- Fixed pivot for the latch that holds a circuit breaker's charged closing springs.
- Datum: the face of a 5 mm steel partition with a 12.2 mm hole. The far side of the hole can be reached with a spanner.
- The latch is 8 mm thick and its middle must lie 19.5 mm from that face. It must turn freely, without wandering sideways.
- In the latch sits a needle bearing without an inner ring, 12 x 16 x 8 mm; its needles run directly on the pivot. The latch's hub is 24 mm across.
- Load: just past dead centre the two springs pull with 1.19 kN each on a 4.8 mm arm, and the latch holds them at 30 mm: 2 × 1.19 kN × 4.8 / 30 = 380 N.
- The latch swings up to 17°, 10,000 times. A small magnet releases it, so friction must stay low.
- Indoors, −15 to +40 °C. Quantity: 1,500 a year.

The latch hangs on one wall only, so the stud has to stand stiffly by itself. A 24 mm shoulder is drawn against the partition by a lock nut on the M12 thread. The thread is 22 mm long: 5 mm for the wall, 14.4 mm for the nut and one and a half turns over.

The shoulder is 15.4 mm long, which puts the latch's middle at 19.5 mm with 0.1 mm of play on each side. A groove of 9 mm diameter takes the clip that keeps the latch on.

The load bends the stud with 380 N × 19.5 mm = 7.4 N m at the wall. If the thread's root took all of it, that would be about 80 MPa, well within C45.

The needles run on the journal itself, so this is hardened and ground to 11.995 mm; a soft one would be dented and drag on the latch. All other faces are round and are turned from bar, save a key socket, which is broached in a 5.1 mm hole drilled 6 mm deep.

Round all over, the stud couldn't be tightened: there would be nothing to hold it by, and the lock nut's insert would turn it along. So it has a hexagon socket in its free end, 5 mm across flats and 4 mm deep; under the clip's groove that leaves a wall of (9 − 5.8) / 2 = 1.6 mm.

The journal also has an undercut at the shoulder, where a grinding wheel can't cut a square corner and the bearing's edge would rub on what it leaves. This groove is 1 mm wide and 0.3 mm deep; it stays clear of the needles.

The part in build123d (millimetres):

```python
"""Latch stud."""

from build123d import *

PITCH = {3: 0.5, 4: 0.7, 5: 0.8, 6: 1, 8: 1.25, 10: 1.5, 12: 1.75, 16: 2}
LOCK_NUT = {3: 4, 4: 5, 5: 6.2, 8: 9.2, 12: 14.4}  # height over the insert
E_CLIP = {3.2: (7, 0.6), 8: (16, 1), 9: (18.5, 1.1)}  # by groove: outside, thickness
CLIP_GROOVE = {4: 3.2, 10: 8, 12: 9}  # by shaft
CLIP_PLAY, CLIP_LAND = 0.05, 2.5
RUN = 0.06
END_PLAY = 0.1
LEAD_IN = 0.5
RACE_PLAY = 0.005
WALL_T = 5
INNER_WALL_X = 48
BAY_IN = INNER_WALL_X + WALL_T / 2
LATCH_X = 70
LATCH_T = 8
STUD_D = 24
STUD_JOURNAL = 12
KEY_SOCKET, KEY_PILOT = (5, 4), (5.1, 6)  # across flats, depth; diameter and depth of the hole that it is broached in
UNDERCUT, UNDERCUT_R = (1, 0.3), 0.2  # width, depth; radius at its root


def level(z):
    return Plane.XY.offset(z)


def outline(corners):
    """A face through corners (u, v) or (u, v, radius)."""
    with BuildSketch() as sketch:
        with BuildLine():
            Polyline(*[c[:2] for c in corners], close=True)
        make_face()
        for u, v, radius in (c for c in corners if len(c) == 3):
            fillet(sketch.vertices().sort_by_distance((u, v, 0))[0], radius)
    return sketch.face()


def turned(section, mode=Mode.ADD):
    """Revolves a section in (radius, z), a face or its corners, about z."""
    revolve(Plane.XZ * (section if isinstance(section, Face) else outline(section)), Axis.Z, mode=mode)


def rounds(plane, spots, diameter, length, mode=Mode.ADD):
    """Cylinders that stand on a plane; a negative length goes behind it."""
    with BuildSketch(plane) as sketch:
        with Locations(*spots):
            Circle(diameter / 2)
    extrude(sketch.sketch, amount=length, dir=plane.z_dir, mode=mode)


def disc(diameter, z0, z1, mode=Mode.ADD):
    rounds(level(z0), [(0, 0)], diameter, z1 - z0, mode)


def clipped_journal(diameter, z0, z1, play=RUN):
    """A running journal that ends in the groove and land for an E-clip; gives the z of its end."""
    root = CLIP_GROOVE[diameter]
    back = z1 + E_CLIP[root][1] + CLIP_PLAY
    r, end = (diameter - play) / 2, back + CLIP_LAND
    turned([(0, z0), (r, z0), (r, z1), (root / 2, z1), (root / 2, back), (r, back), (r, end - LEAD_IN), (r - LEAD_IN, end), (0, end)])
    return end


def shank(d, length):
    tip = d / 10
    turned([(0, 0), (0, -length), (d / 2 - tip, -length), (d / 2, tip - length), (d / 2, 0)])


def hexagon(flats, z0, z1, mode=Mode.ADD):
    with BuildSketch(level(z0)) as sketch:
        RegularPolygon(flats / 2, 6, major_radius=False)
    extrude(sketch.sketch, amount=z1 - z0, mode=mode)


def stud(middle_x, width, shoulder_d=STUD_D, journal_d=STUD_JOURNAL, thread=12, play=RUN):
    """Stands on a partition, which its nut draws it against, and carries a lever of that width.
    A key in its free end holds it while the nut is tightened; the grinding wheel runs out into the undercut at its shoulder."""
    (wide, deep), journal_r = UNDERCUT, (journal_d - play) / 2
    shoulder = abs(middle_x) - BAY_IN - width / 2 - END_PLAY
    with BuildPart() as part:
        disc(shoulder_d, 0, shoulder)
        end = clipped_journal(journal_d, shoulder, shoulder + width + 2 * END_PLAY, play)
        turned([(journal_r - deep, shoulder, UNDERCUT_R), (journal_r + 1, shoulder), (journal_r + 1, shoulder + wide),
                (journal_r - deep, shoulder + wide, UNDERCUT_R)], Mode.SUBTRACT)
        hexagon(KEY_SOCKET[0], end - KEY_SOCKET[1], end, Mode.SUBTRACT)
        disc(KEY_PILOT[0], end - KEY_PILOT[1], end, Mode.SUBTRACT)
        shank(thread, round(WALL_T + LOCK_NUT[thread] + 1.5 * PITCH[thread]))
    return part.part


beside = 0
play = RACE_PLAY

result = stud(LATCH_X + beside / 2, LATCH_T + beside, play=play)
```
